Design the mount for an air cylinder that raises a locating pin at the left edge of a router table; it fixes to the flat steel end, 100 × 100 mm, of a cross tube under the table. Measured outward from that end face and from the tube's top, the cylinder's axis stands upright at 36 mm, its body is 53 mm square and 76 mm long with four M6 threads on a 40 mm square in its top face and a 16 mm rod, the table's underside is 10 mm above, and screw heads on a guard lie 94 mm below. The cylinder can push with 754 N, a sheet slid against the pin gives 200 N about 60 mm above the mount, wood dust is everywhere, and 150 a year are needed.

The tube's end is steel and flat, so a steel angle welded to it makes the simplest mount: 70 × 70 × 8 mm S235, sawn 70 mm long. One leg lies on the end face, and the other forms a shelf with the cylinder hanging below.

Height is tight. With the shelf's top 2 mm below the tube's top, the 6 mm screw heads still clear the table by 6 mm, and the cylinder's lower end stays 8 mm above the guard screws. The body, 9.5 mm from the end face, clears the 8 mm leg by 1.5 mm. But a rolled angle has a root radius of about 9 mm, which the model leaves out: 1.5 mm from the leg it still stands 4 mm below the shelf, where the body's top edge must sit. So the root is milled out along the whole length, to a radius of 1 mm at most, before the angle is welded on.

At the shelf's root, 754 N on a 28 mm lever gives 28 MPa, and the push on the pin adds about 16 MPa.

Four 6.6 mm holes take the screws, and an 18 mm hole gives the rod 1 mm all round. They are drilled in a jig, since they set where the pin stands.

The model, in CadQuery:

```python
"""Side stop bracket, drawn upside down: z = 0 is the shelf's top, 2 mm below the tube's top, and z runs downward; y runs outward from the tube's end face."""

import cadquery as cq

CLEARANCE = {4: 4.5, 5: 5.5, 6: 6.6, 8: 9, 10: 11, 12: 12.5, 16: 17.5}
RISER_W = 1150
STOP_AIR_BOLTS = 40
AIR_ROD = 16
SIDE_STOP_X = -611
SIDE_STOP_BRACKET = (70, 70, 8, 70)  # w, h, wall, length


def stop_shelf_holes(bracket, wall, off):
    """For a stop's cylinder that stands so far off the bracket's back."""
    holes = (
        cq.Workplane("XY", origin=(0, off, 0))
        .rarray(STOP_AIR_BOLTS, STOP_AIR_BOLTS, 2, 2)
        .circle(CLEARANCE[6] / 2)
        .extrude(wall)
    )
    rod_hole = cq.Workplane("XY", origin=(0, off, 0)).circle((AIR_ROD + 2) / 2).extrude(wall)
    return bracket.cut(holes).cut(rod_hole)


def angle_piece(plane, w, h, wall, length):
    return (
        cq.Workplane(plane)
        .polyline([(0, 0), (w, 0), (w, wall), (wall, wall), (wall, h), (0, h)])
        .close()
        .extrude(length / 2, both=True)
    )


def make_side_stop_bracket():
    w, h, wall, length = SIDE_STOP_BRACKET
    bracket = angle_piece("YZ", w, h, wall, length)
    return stop_shelf_holes(bracket, wall, -RISER_W / 2 - SIDE_STOP_X)


result = make_side_stop_bracket()
```
